In the gearbox that turns a robot's forearm, this shaft carries a keyed wheel and drives an 85-tooth, module 1.5 spur gear 76.5 mm away at a fifth of its own speed, with up to 28 N·m. Measured from its lower end, one ball bearing of 10 mm bore lies at 0 to 8 mm, the wheel's 12 mm bore with a 4 x 4 x 10 key at 22 to 38, the large gear's teeth at 39 to 61 and a second such bearing at 63 to 71. The wheel has 74 teeth of module 1 and is driven on the side away from the large gear. Both are split against play, and their fixed teeth, at 22 to 30 and 39 to 53, carry the load. Both bearings meet the shaft only inside the housing, before its lid goes on, where no tool can back their rings; it runs in grease, and 60 are made a year.

A fifth of the speed against 85 teeth asks for 17, the fewest that a 20 degree tooth takes without undercut. Pinion and shaft are one piece, so the 28 N·m need no second key.

The teeth are 23 mm wide and cover the mating gear's full 22 mm. They push with 28 / 0.01275 = 2.2 kN, so the piece is 16MnCr5, turned, hobbed and case-hardened, and its seats are ground afterwards.

The wheel seat is 12.03 mm for a press fit and ends at the pinion's flank, which locates the wheel. At the key seat only about 9.5 mm of solid core is left. Torsion there is 28,000 × 16 / (π × 9.5³) = 166 MPa. The tooth forces, 2.2 kN at the pinion and 28 / 0.037 = 0.76 kN at the wheel, push the same way and load the lower bearing with (2.2 × 21 + 0.76 × 41) / 63 = 1.23 kN. At the key seat's upper end, 29.5 mm from that bearing's middle, they bend the shaft with 1.23 × 29.5 − 0.76 × 7.5 = 30.6 N·m, which makes 30,600 × 32 / (π × 9.5³) = 364 MPa. Together that is √(364² + 3 × 166²) = 464 MPa, and the core yields only at about 600 MPa. But the bending reverses with every turn of the shaft. On the full 12.03 mm it is 30,600 × 32 / (π × 12.03³) = 179 MPa, and a key seat makes that count about threefold, as 537 MPa. The bare core endures only about 450 MPa; a hardened case raises that at a notch by about half, to 675 MPa. So the key seat must be milled before case-hardening and keep its case. The torsion takes up part of what is left, so a shaft must still prove itself in an endurance run at 28 N·m.

The bearing rings can't be pressed on, so the journals are 9.98 mm. They slide in, and retaining compound holds the rings.

The model, in CadQuery:

```python
"""Second pinion shaft. It stands along z, with its lower end at z = 182."""

import math
import cadquery as cq

PILOT_PLAY = 0.04
PRESS = 0.03  # on the shafts of pressed gears


def polar(radius, angle):
    return radius * math.cos(math.radians(angle)), radius * math.sin(math.radians(angle))


def toothed(gear):
    """Extrudes involute teeth of 20 degrees, one of them on +x."""
    m, z, z0, z1 = gear
    angle = math.radians(20)
    pitch, base, root, tip = m * z / 2, m * z / 2 * math.cos(angle), m * (z / 2 - 1.25), m * (z / 2 + 1)

    def involute(r):
        a = math.acos(min(base / r, 1))
        return math.tan(a) - a

    def half(r):
        return math.degrees((math.pi * m / 2 - BACKLASH * m) / 2 / pitch + involute(pitch) - involute(r))

    low = max(base, root)
    radii = [low + (tip - low) * f for f in (0, 0.1, 0.3, 0.6, 1)]
    outline = cq.Workplane("XY", origin=(0, 0, z0)).moveTo(*polar(root, -half(low)))
    for k in range(z):
        mid, nxt = 360 * k / z, 360 * (k + 1) / z
        if low > root:
            outline = outline.lineTo(*polar(low, mid - half(low)))
        outline = outline.spline([polar(r, mid - half(r)) for r in radii[1:]], includeCurrent=True)
        outline = outline.threePointArc(polar(tip, mid), polar(tip, mid + half(tip)))
        outline = outline.spline([polar(r, mid + half(r)) for r in radii[-2::-1]], includeCurrent=True)
        if low > root:
            outline = outline.lineTo(*polar(root, mid + half(low)))
        outline = outline.threePointArc(polar(root, (mid + nxt) / 2), polar(root, nxt - half(low)))
    return outline.close().extrude(z1 - z0)


B6000 = (10, 26, 8)  # ball bearing 6000: bore, outside, width
KEY_4 = (4, 10, 2.5)  # width, length, sunk
BACKLASH = 0.04  # of the module, off each tooth

LID_FACE = 190
GEAR_FLOOR = 245
SECOND_PINION = (1.5, 17, 220, 243)  # module, teeth, z0, z1
SECOND_WHEEL_Z0 = 204
WHEEL_BORE = 12


def pinion_shaft(gear):
    """Its bearings can't pass the neighbouring wheels, and meet it only in the gearbox, where no anvil backs them: the journals slide in, and retaining compound holds the rings"""
    bore, _, width = B6000
    z0 = gear[2]
    journal, seat = (bore - PILOT_PLAY / 2) / 2, (WHEEL_BORE + PRESS) / 2
    bottom, top = LID_FACE - width, GEAR_FLOOR + width
    section = [
        (0, bottom),
        (journal - 0.5, bottom),
        (journal, bottom + 0.5),
        (journal, LID_FACE),
        (seat - 0.3, LID_FACE),
        (seat, LID_FACE + 0.3),
        (seat, z0),
        (7, z0),
        (7, GEAR_FLOOR),
        (journal, GEAR_FLOOR),
        (journal, top - 0.5),
        (journal - 0.5, top),
        (0, top),
    ]
    return cq.Workplane("XZ").polyline(section).close().revolve(360, (0, 0), (0, 1)).union(toothed(gear))


def key_seat(key, shaft, z):
    width, length, sunk = key
    return (
        cq.Workplane("YZ", origin=(shaft / 2 - sunk, 0, z))
        .slot2D(length, width, 90)
        .extrude(sunk + 1)
    )


SECOND_KEY_Z = SECOND_WHEEL_Z0 + 6.5

result = pinion_shaft(SECOND_PINION).cut(key_seat(KEY_4, WHEEL_BORE, SECOND_KEY_Z))
```
